Inside a gripper's head, this lever turns a nut's up-and-down stroke into a finger's swing. Datum: the finger shaft's axis at mid depth; at mid stroke the lever points level at the screw and swings 29.5° each way.

- Shaft: 6 mm with flats 4.5 mm apart, pressed in, flats leaning 5° from upright at mid stroke, tops away from the screw.
- Bearings: 10 mm bushes from 9 to 15 mm each side of mid depth. Links begin at 15.6 mm.
- Slide block: turns on a 4 mm pin, 24 mm from the shaft, and fills 2.5 mm each side of mid depth. Beside it there is room for an arm from 2.5 to 9 mm, on one side only, up to 28.3 mm from the shaft.
- Fixed 6 mm pin across the chamber: 14 mm toward the screw, 5.5 mm up.
- Chamber floor: 20 mm below the shaft. A wall slopes from there, 5.7 mm toward the screw, to 4.5 mm outward at 3.2 mm below. Round the shaft the chamber is opened to 15 mm across. Overhead, a wall slopes from 6.9 mm above the shaft to 12 mm above it, 11.5 mm toward the screw.
- Return spring: 11.8 mm inside, 10 mm long, 1.3 mm wire, hooked 11 mm from the axis.

The pin load is 340 N in normal work, 680 N when one finger grips alone and 800 N at worst. 1,000 a year.

The fixed pin stands right in the lever's path, so the arm dips under it. A curved recess, 7.2 mm wide and centred on the shaft, lets the 6 mm pin pass through the whole swing.

That leaves a neck of about 6.35 × 6 mm between pin and chamber wall, and the neck decides the material. I estimate 270 MPa there in normal work, 540 MPa when one finger grips alone and 630 MPa at worst. 42CrMo4 stands about 460 in cycles and 750 once. So it can't take one-finger grips without end, and how many it stands needs a test.

The arm is 6 mm thick and starts 2.7 mm from mid depth. An 11 mm hub, 17.8 mm long, sets the end play to 0.2 mm and guides the spring, whose hook sits in a 1.6 mm hole. The journals end 15.5 mm from mid depth, just short of the links.

The crank is milled from both ends and the flats are broached through. Both journals are then ground in one holding to keep them in line. Cones at the bore's ends lead the shaft in. It is blackened.

The part in CadQuery (millimetres):

```python
"""Crank."""

import math
import cadquery as cq

SHAFT_X, SHAFT_Z = 37.5, 14  # the finger's drive shaft in the head; the part's origin lies on its axis
PIVOT_X, PIVOT_Z = 23.5, 19.5  # the fixed pin in the head
PIN_D = 6
BUSH_PLAY = 0.02  # every bush is sized after it is pressed in
FLATS_AF, FLATS_TURN = 4.5, 5  # the drive shaft's two flats, and their lean at mid stroke
PAIR_X, PAIR_Z = SHAFT_X - PIVOT_X, SHAFT_Z - PIVOT_Z  # from the fixed pin to the shaft
LEAD_IN, MOUTH = 0.3, 0.2  # chamfers of bores and spigots, and of small holes
PRESS = 0.02
CORNER_R = 3.2  # inside corners of deep pockets
HEAD_D = 30
HEAD_WALL = 6  # front wall and rear cover
CHAMBER_D = HEAD_D - 2 * HEAD_WALL
FLANGE_T = 0.5
JOURNAL_D = 10
CRANK_L, CRANK_T, ARM_Y = 24, 6, 2.7  # the arm begins so far from the middle plane
CRANK_ROOT_R, CRANK_TIP_R, CRANK_BOSS_D, CRANK_HUB_D = 5, 4, 13, 11
BELLY_L, BELLY_ANGLE = 17.5, 31.5  # the crank dips under the fixed pin
HOOK_W, HOOK_FROM, HOOK_ARC = 7.2, 9, 50
HUB_PLAY = 0.2
CRANK_PIN_D = 4
TOE_R = 11
TOE_ANGLE = 212
TOE_HOLE_D = 1.6


def sin(angle):
    return math.sin(math.radians(angle))


def cos(angle):
    return math.cos(math.radians(angle))


def polar(radius, angle):
    return (radius * cos(angle), radius * sin(angle))


def front(y):
    """A workplane at y that looks to the front, with x to the right and z up."""
    return cq.Workplane("XZ", origin=(0, y, 0))


def rear(y):
    return cq.Workplane(cq.Plane(origin=(0, y, 0), xDir=(-1, 0, 0), normal=(0, 1, 0)))


def two_flats(length):
    """The drive shaft's section, centred on the middle plane."""
    shaft = front(length / 2).circle(PIN_D / 2).extrude(length)
    flats = front(length / 2).rect(FLATS_AF, 2 * PIN_D).extrude(length)
    return shaft.intersect(flats).rotate((0, 0, 0), (0, 1, 0), FLATS_TURN)


def crank_arm():
    """At mid stroke, pointing to -x. The hook passes under the fixed pin."""
    discs = [
        (0, 0, CRANK_ROOT_R),
        (-CRANK_L, 0, CRANK_TIP_R),
        (-cos(BELLY_ANGLE) * BELLY_L, -sin(BELLY_ANGLE) * BELLY_L, CRANK_TIP_R),
    ]
    rim = []
    for (ax, ay, ra), (bx, by, rb) in zip(discs, discs[1:] + discs[:1]):
        along = math.atan2(by - ay, bx - ax)
        out = along - math.acos((ra - rb) / math.hypot(bx - ax, by - ay))
        rim += [(x + r * math.cos(out), y + r * math.sin(out)) for x, y, r in ((ax, ay, ra), (bx, by, rb))]

    # the root closes with a straight line inside the boss
    arm = (
        front(-ARM_Y)
        .moveTo(*rim[0])
        .lineTo(*rim[1])
        .tangentArcPoint(rim[2], relative=False)
        .lineTo(*rim[3])
        .tangentArcPoint(rim[4], relative=False)
        .lineTo(*rim[5])
        .close()
        .extrude(CRANK_T)
    )
    boss = front(-ARM_Y).circle(CRANK_BOSS_D / 2).extrude(CRANK_T)

    hook_r = math.hypot(PAIR_X, PAIR_Z)
    inner, outer = hook_r - HOOK_W / 2, hook_r + HOOK_W / 2
    start = 180 + HOOK_FROM
    middle, end = start - HOOK_ARC / 2, start - HOOK_ARC
    hook = (
        front(-ARM_Y + 1)
        .moveTo(*polar(inner, start))
        .threePointArc(polar(inner, middle), polar(inner, end))
        .tangentArcPoint(polar(outer, end), relative=False)
        .threePointArc(polar(outer, middle), polar(outer, start))
        .tangentArcPoint(polar(inner, start), relative=False)
        .close()
        .extrude(CRANK_T + 2)
    )

    def at_hook(e):
        c = e.Center()
        return c.z > 3 and abs(math.hypot(c.x, c.z) - hook_r) < HOOK_W / 2 + 0.1

    def at_boss(e):
        c = e.Center()
        return c.x < 0 and abs(c.z) > 1 and abs(math.hypot(c.x, c.z) - CRANK_BOSS_D / 2) < 0.01

    arm = arm.union(boss).cut(hook)
    arm = arm.edges("|Y").filter(at_hook).fillet(1)
    return arm.edges("|Y").filter(at_boss).fillet(CORNER_R)


half = HEAD_D / 2 + FLANGE_T
hub_l = CHAMBER_D - HUB_PLAY
hub = front(hub_l / 2).circle(CRANK_HUB_D / 2).extrude(hub_l)
journal = (
    front(half)
    .circle((JOURNAL_D - BUSH_PLAY) / 2)
    .extrude(2 * half)
    .faces("<Y or >Y")
    .edges()
    .chamfer(LEAD_IN)
)
crank = crank_arm().union(hub).union(journal)

# a cone leads the shaft's flats in
cone_r = PIN_D / 2 + LEAD_IN
for side in (-1, 1):
    cone = cq.Solid.makeCone(cone_r, 0, cone_r, cq.Vector(0, side * half, 0), cq.Vector(0, -side, 0))
    crank = crank.cut(cq.Workplane(obj=cone))
crank = crank.cut(two_flats(2 * half))

pin_hole_d = CRANK_PIN_D - PRESS
crank = (
    crank.copyWorkplane(rear(-ARM_Y))
    .pushPoints([(CRANK_L, 0)])
    .cskHole(pin_hole_d, pin_hole_d + 2 * MOUTH, 90, depth=CRANK_T)
)
crank = (
    crank.copyWorkplane(front(-ARM_Y - CRANK_T))
    .pushPoints([polar(TOE_R, TOE_ANGLE)])
    .hole(TOE_HOLE_D, CRANK_T)
)

result = crank
```
